Hot gas leaves a small diesel sideways and must turn toward the rear, where a flexible bellows takes it on. This part is the link between the engine's flange and that bellows.

Datum: the centre of the flange's joint face at the engine.
- The flange is 8 thick with a 38.2 hole, and nothing may touch the gasket.
- The bellows' axis is level with the port, 143 mm outboard, and points straight to the rear. Its mouth lies 60 mm behind the port's axis; its cuff has a bore of 38.
- The part must reach 35 mm into the bellows, past the first folds.
- Gas: about 0.04 m3 a second at up to 500 °C.
- It moves with the engine, which shakes; the bellows adds little force.
- Both joints must be gas-tight. 400 a year.

The flange and the bellows both ask for a 38 tube, and the way between them is one right-angle bend. It is bent from S235 tube with a 1.5 wall, welded at both ends and given heat-resistant paint.

The bend radius decides whether it fits. From the corner of its axis to the end of the pipe there are 60 + 35 = 95 mm. A radius of 57, one and a half diameters, uses 57 of them and leaves 38 straight, just over the 35 that go into the bellows. At two diameters only 19 would remain, and the bend would jam in the cuff.

At the engine the tube stops 2 mm short of the joint face. The weld can lie in that recess and stays clear of the gasket.

The bore is 35, or 962 mm2, so the gas moves at about 42 m/s.

The part in CadQuery (millimetres):

```python
"""Exhaust pipe.

The origin is on the crank axis, at the face of the flywheel housing; the brief's datum lies at EXHAUST_PORT.
X points inboard, Y to the rear and Z up.
"""

import cadquery as cq

T = 1.5
SAE_Y = 585
PORT_Z = 235
EXHAUST_PORT = (-125, 205, PORT_Z)
PIPE_D = 38
PIPE_R = 57
PIPE_X = -268
FLEX_Y = (850, 1080)
FLEX_ENTRY = 35
PIPE_BORE = PIPE_D - 2 * T
EXHAUST_WAY = [(EXHAUST_PORT[0] - 2, *EXHAUST_PORT[1:]), (PIPE_X, *EXHAUST_PORT[1:]), (PIPE_X, FLEX_Y[0] - SAE_Y + FLEX_ENTRY, PORT_Z)]

start, corner, end = EXHAUST_WAY

path = (
    cq.Workplane("XY", origin=(0, 0, PORT_Z))
    .moveTo(start[0], start[1])
    .lineTo(corner[0] + PIPE_R, corner[1])
    .tangentArcPoint((corner[0], corner[1] + PIPE_R), relative=False)
    .lineTo(end[0], end[1])
)

tube = (
    cq.Workplane("YZ", origin=start)
    .circle(PIPE_D / 2)
    .circle(PIPE_BORE / 2)
    .sweep(path)
)

result = tube
```
